A small tracked sprayer has a 3 mm steel fender along each side: an upright skirt with a shelf bent outward from its top, inside bend radius 3 mm. This part stiffens the corner under the shelf. Measured from that inside corner, the skirt runs 92 mm down and the shelf 189 mm out. The body frame bolts to the shelf 176 mm out, and its share at each of three stations a side is 500 N downward, bumps included. A moving rubber track passes 52 mm below the shelf, starting 13 mm out from the skirt. Mud and rain reach the place. 1,200 are needed a year.

The load makes 500 × 0.176 = 88 N m at the skirt, so the part should be deep there and may taper outward. I cut it from 6 mm S235 plate by laser, which welds readily to the fender and needs no tool.

It is 140 mm long, 36 mm deep at the skirt and 10 mm at the tip. The inner corner is cut off by 6 mm so that the plate clears the fender's bend. That leaves 30 mm against the skirt: 88,000 / (6 × 30² / 6) = 98 MPa. The tip is worse: 500 × 36 / (6 × 10² / 6) = 180 MPa if the shelf gave no help, still under the steel's 235. The last 36 mm to the bolt line is left to the shelf itself. Over the track's inner edge the plate is about 34 mm deep, which leaves 18 mm above the lugs.

CAD program (FreeCAD, mm):

```python
"""Gusset."""

import FreeCAD as App
import Part
from FreeCAD import Vector

PLATE_T = 6

points = [(0, -6), (6, 0), (140, 0), (140, -10), (0, -36)]
outline = Part.makePolygon([Vector(u, -PLATE_T / 2, v) for u, v in points + points[:1]])
gusset = Part.Face(outline).extrude(Vector(0, PLATE_T, 0))

result = gusset
Part.show(result)
```
